- Carries a six-axis robot arm on its stand, and is the fixed output side of the arm's first joint.
- Datum: underside of the foot, z up.
- Stand: four M8 threads on a 132 mm circle at 45°; two 8 mm pins on a 120 mm circle at 90° and 270°, standing up to 8 mm high. The bolts go in from above, past a joint housing 116 mm across.
- Reducer: output face at z = 29.2, with a 40 mm centring bore and twelve M4 threads on a 68 mm circle. Its screws come from below.
- Slide ring, 116 mm outside, 108 inside, resting at z = 26.2.
- Lip seal 22 × 28 × 4 at z = 32.7 to 36.7, round the motor's shaft.
- Cable tube, 18 mm outside and 13 inside, fixed here from z = 26.2 up.
- A 7 mm lead in a 10 mm rubber sleeve leaves sideways.
- Peak 150 N m, turning and tilting. 25 a year.

Almost every interface is round and on one axis, so the foot is turned from 6061, and the holes follow on the mill and in a jig.

The base is a 149 mm flange 16 mm thick. Its four 8.5 mm holes have counterbores 14 mm wide and 8 mm deep, just outside the neck, so bolts and key pass the housing. Tilting straight over one bolt loads it most, with 150 / 0.132 = 1.1 kN. One pin has a round hole and the other a 10 mm slot, so small errors in pin spacing don't jam the foot.

From below, an 84 mm room gives access to the twelve M4 screws and space for the cores. Above it a web 5 mm thick meets the reducer. A 39.96 mm boss centres there and holds the lip seal, with the tube's seat beneath. The rim's step at z = 26.2 carries the slide ring. A 10 mm hole through the flange's side lets the lead out while the underside stays flat.

The part in FreeCAD (millimetres):

```python
"""Arm foot. Here z = 0 is the joint's face, 24.16 above the foot's underside."""

import math
import FreeCAD as App
import Part
from FreeCAD import Vector

SHOULDER_UP = 89.16


class LARGE:  # J1 to J3
    r, face, screw = 58, 65, 4
    gear_d = 110
    output_d, output_pcd, output_screws, pilot_d = 84, 68, 12, 40
    seal, tube_d, tube_bore = (22, 28, 4), 18, 13


SPIGOT_PLAY = 0.04
GLUE_GAP = 0.05
FLANGE_RIM = 2
SEAL_FLOOR = 8.5
FOOT_D, FOOT_T, FOOT_PCD, FOOT_PINS = 149, 16, 132, 120
FOOT_NECK, FOOT_ROOM, FOOT_LEAD_AT, FOOT_SLOT_L = SHOULDER_UP - LARGE.face, 84, 165, 10
CLEARANCE = {2.5: 2.9, 3: 3.4, 4: 4.5, 5: 5.5, 6: 6.6, 8: 9, 10: 11}
EDGE = 0.5  # lead-in chamfer
Z = Vector(0, 0, 1)


def sin(degrees):
    return math.sin(math.radians(degrees))


def cos(degrees):
    return math.cos(math.radians(degrees))


def polar(r, angle):
    return r * cos(angle), r * sin(angle)


def eased(points):
    """An outline whose corners (u, v, c) are chamfered by c."""
    out = []
    for before, (u, v, *c), after in zip(points[-1:] + points[:-1], points, points[1:] + points[:1]):
        for other in (before, after) if c else ():
            share = c[0] / math.dist((u, v), other[:2])
            out.append((u + (other[0] - u) * share, v + (other[1] - v) * share))
        out += [] if c else [(u, v)]
    return out


def section(points):
    """Half the section of a turned piece, from its corners (radius, z)."""
    outline = [Vector(u, 0, v) for u, v in eased(points)]
    return Part.Face(Part.makePolygon(outline + outline[:1]))


def circle_of(pcd, count, d, bottom, top, start=0):
    """Upright cylinders, evenly spaced on a pitch circle."""
    pin = Part.makeCylinder(d / 2, top - bottom, Vector(pcd / 2, 0, bottom))
    return [pin.rotated(Vector(0, 0, 0), Z, start + 360 * k / count) for k in range(count)]


def slot(length, width, depth, centre):
    """A slot along y, raised from its centre."""
    r, h = width / 2, (length - width) / 2
    a, b = centre + Vector(r, -h, 0), centre + Vector(r, h, 0)
    c, d = centre + Vector(-r, h, 0), centre + Vector(-r, -h, 0)
    wire = Part.Wire([
        Part.LineSegment(a, b).toShape(),
        Part.Arc(b, centre + Vector(0, h + r, 0), c).toShape(),
        Part.LineSegment(c, d).toShape(),
        Part.Arc(d, centre + Vector(0, -h - r, 0), a).toShape(),
    ])
    return Part.Face(wire).extrude(Vector(0, 0, depth))


def output_top(j):
    """The side of an output flange that faces the reducer, from its rim to the seats of lip seal and cable tube; z = 0 is the joint's face."""
    rim, step, hub, pilot, tube = j.r - 0.5, j.gear_d / 2 - 1, j.output_d / 2 - 0.5, (j.pilot_d - SPIGOT_PLAY) / 2, (j.tube_d + GLUE_GAP) / 2
    seal, top = j.seal[1] / 2, SEAL_FLOOR + j.seal[2]
    return [(rim, FLANGE_RIM, 0.3), (step, FLANGE_RIM), (step, 4, 0.3), (hub, 4), (hub, 5), (pilot, 5), (pilot, top, EDGE), (seal, top, 0.3), (seal, SEAL_FLOOR),
            (tube, SEAL_FLOOR, EDGE), (tube, 2), (j.tube_bore / 2, 2), (j.tube_bore / 2, 0, 1)]


def output_holes(j):
    return circle_of(j.output_pcd, j.output_screws, CLEARANCE[j.screw], -0.3, 5.3, 180 / j.output_screws)


FOOT_TOP = FOOT_T - FOOT_NECK
FOOT_SECTION = [(FOOT_ROOM / 2, 0), (FOOT_ROOM / 2, -FOOT_NECK, 1), (FOOT_D / 2, -FOOT_NECK, EDGE),
                (FOOT_D / 2, FOOT_TOP, 1.5), (LARGE.r - 0.5, FOOT_TOP), *output_top(LARGE)]
DOWEL_D, DOWEL_DEPTH = 8.03, 9  # reamed

foot_bolts = circle_of(FOOT_PCD, 4, 8.5, -FOOT_NECK - 0.3, FOOT_TOP + 0.3, 45)
foot_recesses = circle_of(FOOT_PCD, 4, 14, FOOT_TOP - 8, FOOT_TOP + 0.3, 45)
foot_dowel = circle_of(FOOT_PINS, 1, DOWEL_D, -FOOT_NECK - 0.3, DOWEL_DEPTH - FOOT_NECK, 270)
foot_slot = slot(FOOT_SLOT_L, DOWEL_D, DOWEL_DEPTH, Vector(0, FOOT_PINS / 2, -FOOT_NECK))
foot_lead = Part.makeCylinder(5, 34.3, Vector(*polar(FOOT_D / 2 + 0.3, FOOT_LEAD_AT), FOOT_T / 2 - FOOT_NECK),
                              Vector(*polar(-1, FOOT_LEAD_AT), 0))

foot = section(FOOT_SECTION).revolve(Vector(0, 0, 0), Z, 360)
foot = foot.cut(foot_slot)
foot = foot.cut(output_holes(LARGE))
foot = foot.cut(foot_recesses)
foot = foot.cut(foot_bolts)
foot = foot.cut(foot_dowel)
foot = foot.cut(foot_lead)

result = foot
Part.show(result)
```
